- Closes the underside of a small bench stand and stands it on four bought rubber feet, 8 mm across and 1.5 mm thick.
- Datum: outline centre at the seam, y rearward.
- Upper half: outline 79 x 70 mm, corners R6, rear notch 54 x 13.5 mm with corners R3.5 at its mouth and R1 at its inner end. Its rebate starts 1 mm inside the outline and is 1.7 mm deep. Its screw bosses end at the seam.
- Screws: 2.9 x 13 mm, heads 5.5 x 2.4 mm, at (±31.5, -18.5) and (±31.5, 10.5); 8.5 mm must pass the seam.
- A steel plate, 74 x 51.5 x 2.5 mm, corners R4, with 4 mm holes for the screws, centred at y -6.75, lies directly under the seam and is clamped by these screws.
- Load: 25 N down. The centre of mass is 63 mm above the bench, 2 mm ahead of centre; the stand must stay upright on a 15 degree slope.
- Wiped with detergent or ethanol.
- Quantity: 2,000 a year.

Four screw wells do two jobs: they take the heads and they carry the steel plate. Each well's top stops 2.5 mm below the seam, so the plate lies on it and the screw clamps plate and base together. The head seats 4.5 mm below the seam, which leaves 2 mm of plastic under it and sends the required 8.5 mm into the upper half.

The feet sit close to the corners, at x ±33 and y ±29 mm, with the rear pair in the ears beside the notch. Their front edge is then about 30 mm ahead of the centre of mass, which gives about 25 degrees before tipping. Seats 0.5 mm deep locate them.

The part is injection-moulded ABS, straight pull, with 2.2 mm walls, 1 degree of draft (0.5 degree on the wells and ribs) and 1.25 mm ribs from the wells to the walls. A lip 1 mm thick and 1.5 mm high enters the rebate with 0.2 mm of play.

CAD program (build123d, mm):

```python
"""Lower base. Drawn bottom up, with the seam at z = 0."""

from math import radians, tan
from build123d import *

BASE_W, BASE_D, BASE_R = 79, 70, 6
LOWER_H = 12
EDGE_R = 2
SEAM_BREAK = 0.3
NOTCH_W, NOTCH_D, NOTCH_R, EAR_R = 54, 13.5, 1, 3.5
WALL, RIB, RIB_H, ROOT_R, BASE_DRAFT = 2.2, 1.25, 7, 0.5, 1
LIP, LIP_H, PLAY = 1, 1.5, 0.2
PAD_D = 8
PAD_SINK = 0.5
PAD_X = 33
PAD_Y = 29
PADS = [(x, y) for y in (-PAD_Y, PAD_Y) for x in (-PAD_X, PAD_X)]
CLEAR_D = 3.4
WELL_D = 6.2
WELL_WALL = 1.3
GRIP = 4.5  # from each head to its boss
SCREW_X, REAR_SCREW_Y = 31.5, 10.5
FRONT_SCREW_Y = -18.5
BASE_SCREWS = [(x, y) for y in (FRONT_SCREW_Y, REAR_SCREW_Y) for x in (-SCREW_X, SCREW_X)]
DRAFT = 0.5
SLOPE = tan(radians(DRAFT))
STEEL_T = 2.5
DOWN = (Align.CENTER, Align.CENTER, Align.MAX)


def pin(d, z0, z1, grow=-1):
    """A drafted round, d across at z0, that narrows (or with grow=1 widens) toward z1."""
    plane = Plane((0, 0, z0), x_dir=(1, 0, 0), z_dir=(0, 0, z1 - z0))
    return Solid.make_cone(d / 2, d / 2 + grow * abs(z1 - z0) * SLOPE, abs(z1 - z0), plane)


def sunk(outline, depth, draft=DRAFT):
    """A drafted prism that hangs below a level outline."""
    return Solid.extrude_taper(outline, (0, 0, depth), draft).mirror(Plane(outline))


def base_block(height, inset=0):
    """The base's outline, set in by inset and drafted up from the seam."""
    with BuildPart() as block:
        with BuildSketch() as outline:
            RectangleRounded(BASE_W, BASE_D, BASE_R)
            with Locations((0, BASE_D / 2)):
                Rectangle(NOTCH_W, 2 * NOTCH_D, mode=Mode.SUBTRACT)
            for level, radius in ((0, NOTCH_R), (-1, EAR_R)):
                corners = outline.vertices().filter_by_position(Axis.X, -NOTCH_W / 2 - 1, NOTCH_W / 2 + 1)
                fillet(corners.group_by(Axis.Y)[level], radius)
            if inset:
                offset(amount=-inset)
        extrude(amount=height, taper=BASE_DRAFT)
    return block.part


def base_room(height, boss_d, long_ribs=(), boss_z=0):
    """The room inside a base half, round its screw bosses, the two cross ribs that tie them to the walls, and any long ribs."""
    ceiling = height - WALL
    with BuildPart() as room:
        add(base_block(ceiling, WALL))
        with Locations((0, FRONT_SCREW_Y, ceiling), (0, REAR_SCREW_Y, ceiling)):
            add(sunk(Face.make_rect(BASE_W, RIB), RIB_H), mode=Mode.SUBTRACT)
        for x in long_ribs:
            add(sunk(Pos(x, 0, ceiling) * Face.make_rect(RIB, BASE_D), RIB_H), mode=Mode.SUBTRACT)
        with Locations(BASE_SCREWS):
            add(pin(boss_d, boss_z, ceiling, grow=1), mode=Mode.SUBTRACT)
        fillet(room.edges().group_by(Axis.Z)[-1], ROOT_R)
    return room.part


outer, inner = (base_block(LIP_H, inset).faces().sort_by(Axis.Z)[0] for inset in (WALL - LIP, WALL))
with BuildPart() as base:
    add(base_block(LOWER_H))
    fillet(base.edges().group_by(Axis.Z)[-1], EDGE_R / 2)
    chamfer(base.edges().group_by(Axis.Z)[0], SEAM_BREAK)
    # Hollowed, with a locating lip, screw wells that carry the ballast, and seats for the rubber feet
    add(base_room(LOWER_H, WELL_D + 2 * WELL_WALL, boss_z=STEEL_T), mode=Mode.SUBTRACT)
    extrude(outer, amount=LIP_H, taper=BASE_DRAFT)
    extrude(inner, amount=LIP_H, taper=-BASE_DRAFT, mode=Mode.SUBTRACT)
    with Locations(BASE_SCREWS):
        add([pin(WELL_D, GRIP, LOWER_H, grow=1), pin(CLEAR_D, GRIP, 0, grow=1)], mode=Mode.SUBTRACT)
    with Locations((0, 0, LOWER_H)), Locations(PADS):
        Cylinder(PAD_D / 2 + PLAY, PAD_SINK, align=DOWN, mode=Mode.SUBTRACT)

result = base.part
```
